A small underwater vehicle needs a cover over its acoustic modem, which is 28 mm across, stands 62 mm behind the nose tip and reaches 61 mm above the hull's axis, with its top edge rounded to 10 mm; a second transducer, at 23.5 mm, also sends its beam up through the cover. From the same tip and axis, the curved deck beneath is 21 mm high at 4 mm, 27 at 28, 29 at 52, 35 at 109 and 42 at 150, with half widths of 30, 34 and 30 mm at 28, 52 and 109; from 153 mm aft it has a rebate 1 mm deep, which ends at 166.2 mm in a 17.7 mm radius, and fixing holes for 2.2 mm screws, whose heads seat 3.5 mm below the deck's top, come up through it at 28 mm, 20 to each side, and at 109 mm on the centreline. Air from the hull below leaves by two 2.5 mm holes in the deck, on the centreline at 150 and 162.2 mm, and must pass the cover too. Five a year work flooded in sea water to 300 m, and must shed their air and let sound through.

Sound has to pass and pressure is equal on both sides, so the wall can be thin: 1.6 mm, and 1.4 towards the tail, of sintered PA12, whose density is close to that of water. A mould for five a year would never pay.

The shape is a smooth egg that meets the deck near its edges and rises to 65.5 mm, which leaves about 3 mm over the middle of the modem and 2.3 at its rounded shoulder. Air gathers along the crest, so twelve 1.3 mm holes run along it. Behind 139 mm the tail is solid, and two more holes go down through it to the deck's air holes. Water enters below through three notches on each side, 1.6 mm high, cut into the rim where it meets the deck.

At the tail the egg would run out to a feather edge. There it goes down into the deck's rebate, which leaves a rim about 1 mm thick that can be sintered.

Three 6 mm posts inside take thread-forming screws from below, in 1.7 mm pilots, so no screw head breaks the outside.

The part in CadQuery (millimetres):

```python
"""Dome."""

import math
import cadquery as cq

FORMING = {1.7: (1.3, 1.9, 3.4), 2.2: (1.7, 2.4, 4.6)}
HEAD_END = 191
DECK_LINE = [(-2, 16), (4, 21), (11, 24.3), (25, 26.7), (52, 29.3), (87, 32.3), (125, 37), (150, 41.8), (166, 46), (174, 48.6)]
DOME_WALL = 1.6
DOME_ROWS = [
    (2.7, 2.5, 11, 17), (3.2, 6, 7, 21), (4.2, 9.5, 4, 25.5), (6, 13, 0, 31), (10, 18.5, -5, 40), (18, 25.5, -10, 50), (28, 30.5, -16, 58.5),
    (40, 33, -19, 63.5), (52, 34, -21, 65.5), (65, 34.5, -21, 65.5), (78, 34.5, -20, 64), (90, 33.5, -18, 62), (114, 30.5, -4, 57),
    (138, 26, 10, 52), (154, 22, 18, 48.7), (166, 18, 24, 46.1), (172, 15, 27, 44.5)]
DOME_VENT_D, DOME_VENTS = 1.3, [10, 18] + [28 + 12.2 * k for k in range(12)]
DOME_NOTCH_H, DOME_NOTCHES = 1.6, [(5, 23), (53, 87), (125, 153)]
DOME_TAIL_END, DOME_TAIL_R, DOME_TAIL_SINK = 166, 17.5, 1  # the dome's tail lies in a rebate of the deck, so that its rim is thick enough to sinter
DOME_SCREWS = [(28, -20, 23.5), (28, 20, 23.5), (109, 0, 31.3)]  # x, y, height of the seat under the deck


def even(rows, count=36):
    """Rows at even steps, on curves that pass through the given ones and never overshoot them."""
    steps = [math.hypot(b[0] - a[0], max(abs(v - u) for u, v in zip(a[1:], b[1:]))) for a, b in zip(rows, rows[1:])]
    rates = [[(v - u) / h for u, v in zip(a, b)] for a, b, h in zip(rows, rows[1:], steps)]
    slopes = [rates[0], *([2 * p * q / (p + q) if p * q > 0 else 0 for p, q in zip(a, b)] for a, b in zip(rates, rates[1:])), rates[-1]]
    out = []
    for i in range(count):
        s, k = i * sum(steps) / (count - 1), 0
        while k < len(steps) - 1 and s > steps[k]:
            s, k = s - steps[k], k + 1
        t, h = s / steps[k], steps[k]
        out.append([(1 + 2 * t) * (1 - t) ** 2 * a + t * (1 - t) ** 2 * h * p + t * t * (3 - 2 * t) * b + t * t * (t - 1) * h * q
                    for a, b, p, q in zip(rows[k], rows[k + 1], slopes[k], slopes[k + 1])])
    return out


def egg(rows, wall=0):
    """A smooth body through elliptic sections; with a wall, the room inside it."""
    if wall:
        rows = [(x + 0.6 * wall, w - wall, z0 + wall, z1 - wall) for x, w, z0, z1 in rows[1:]]
    circle = cq.Edge.makeCircle(1)
    sections = [
        cq.Wire.assembleEdges([circle.transformGeometry(
            cq.Matrix([[0, 0, 1, x], [0, w, 0, 0], [-(z1 - z0) / 2, 0, 0, (z0 + z1) / 2]]))])
        for x, w, z0, z1 in even(rows)]
    return cq.Workplane(obj=cq.Solid.makeLoft(sections))


def over_deck(lift=0):
    """All that lies above the curved deck on which the dome stands."""
    line = [(x, z + lift) for x, z in DECK_LINE]
    return (
        cq.Workplane("XZ")
        .moveTo(*line[0])
        .spline(line[1:], includeCurrent=True)
        .lineTo(line[-1][0], 90)
        .lineTo(line[0][0], 90)
        .close()
        .extrude(60, both=True)
    )


def dome_rebate():
    """All that lies above the rebate for the dome's tail, from the last notch aft."""
    x = DOME_NOTCHES[-1][1]
    y = math.sqrt(DOME_TAIL_R ** 2 - (x - DOME_TAIL_END + DOME_TAIL_R) ** 2)
    return (
        cq.Workplane("XY")
        .moveTo(x, -y)
        .threePointArc((DOME_TAIL_END, 0), (x, y))
        .close()
        .extrude(60)
        .intersect(over_deck(-DOME_TAIL_SINK))
    )


def posts(r, height):
    """Cylinders that rise from the screws' seats."""
    return cq.Workplane("XY").pushPoints(DOME_SCREWS).cylinder(height, r, centered=(True, True, False))


room = egg(DOME_ROWS[1:-3], DOME_WALL).cut(posts(3, 45))

notches = cq.Workplane("XY")
for x0, x1 in DOME_NOTCHES:
    for side in (-1, 1):
        notches = notches.union(
            cq.Workplane("XY")
            .box(x1 - x0, 40 - 9, 50 - 10, centered=(False, True, False))
            .translate((x0, side * (9 + 40) / 2, 10))
        )
notches = notches.cut(over_deck(DOME_NOTCH_H)).cut(posts(3.1, 13))

aft = cq.Workplane("YZ").workplane(offset=DOME_NOTCHES[-1][1]).rect(200, 200).extrude(HEAD_END - DOME_NOTCHES[-1][1])
over_shell = over_deck().cut(aft).union(dome_rebate())

vents = (
    cq.Workplane("XY")
    .workplane(offset=75)
    .pushPoints([(x, 0) for x in DOME_VENTS])
    .circle(DOME_VENT_D / 2)
    .extrude(-45)
)

dome = (
    egg(DOME_ROWS)
    .intersect(over_shell)
    .cut(room)
    .cut(notches)
    .cut(vents)
    .cut(posts(FORMING[2.2][0] / 2, 11))
)

result = dome
```
